- Need: 1,200 a year, four for each mower.
- Each holds one screw of the rear hood away from the frame's side tube.
- Datum: the tube's flat outer face, at the height of the screw. The tube is 40 mm high, and its top is 2 mm above the screw.
- The hood's inner face is 35 mm out from the datum. Its screw is an M8 × 16, put in from outside through 2 mm of sheet.
- On the mower's right side the switch panel, 4 mm thick, lies against the tube's outer face. Its lower edge is 21 mm below the screw.
- Load: somebody leans on the hood with 1,000 N, and a quarter of it comes down on each screw.
- Once the hood is on, nobody can reach behind it.

The tab has to bridge 35 mm and end in a face parallel to the tube. One fold does that: a strip of 5 mm S235, 30 mm wide, laser-cut and bent to an L.

The flat leg meets the tube with its underside 28 mm below the screw. There it lands on the flat of the tube's side, clear of the rounded corner, and can be welded above and below. On the right side, though, the switch panel's edge is only 2 mm above the leg, and a 3 mm fillet on top would hold the panel off the tube. So the leg's upper edge at the tube has a 3 mm bevel, ground before the strip is bent. The upper weld fills it flush, back to the leg's full 5 mm, and stays clear of the panel. The upright leg ends 15 mm above the screw and has a 9 mm hole to let it through. An M8 nut is welded behind the hole, since no hand gets there later. The nut fixes the screw, so the hood can shift only by the play in its own 9 mm hole, 0.5 mm each way.

With 250 N in the middle of the hood's sheet, on a lever of 36 mm, the leg takes 9.0 N·m on 125 mm³, or 72 MPa.

The part in CadQuery (millimetres):

```python
"""Hood tab. Stands off the side tube to the hood"""

import cadquery as cq

SKIN = 2
SHEET = 5
CLEAR = {3: 3.4, 4: 4.5, 5: 5.5, 6: 6.6, 8: 9, 10: 11, 12: 13.5, 16: 17.5}  # ISO 273 holes
FRAME_Y = 445
HOOD_Y = 482
BEVEL = 3  # the upper weld fills it flush, and clears the switch panel

reach = HOOD_Y - SKIN - FRAME_Y
tab = (
    cq.Workplane("YZ")
    .moveTo(0, -28)
    .lineTo(reach - 2 * SHEET, -28)
    .tangentArcPoint((reach, 2 * SHEET - 28), relative=False)
    .lineTo(reach, 15)
    .lineTo(reach - SHEET, 15)
    .lineTo(reach - SHEET, 2 * SHEET - 28)
    .tangentArcPoint((reach - 2 * SHEET, SHEET - 28), relative=False)
    .lineTo(BEVEL, SHEET - 28)
    .lineTo(0, SHEET - 28 - BEVEL)
    .close()
    .extrude(15, both=True)
    .cut(cq.Workplane("XZ").circle(CLEAR[8] / 2).extrude(-reach))
)

result = tab
```
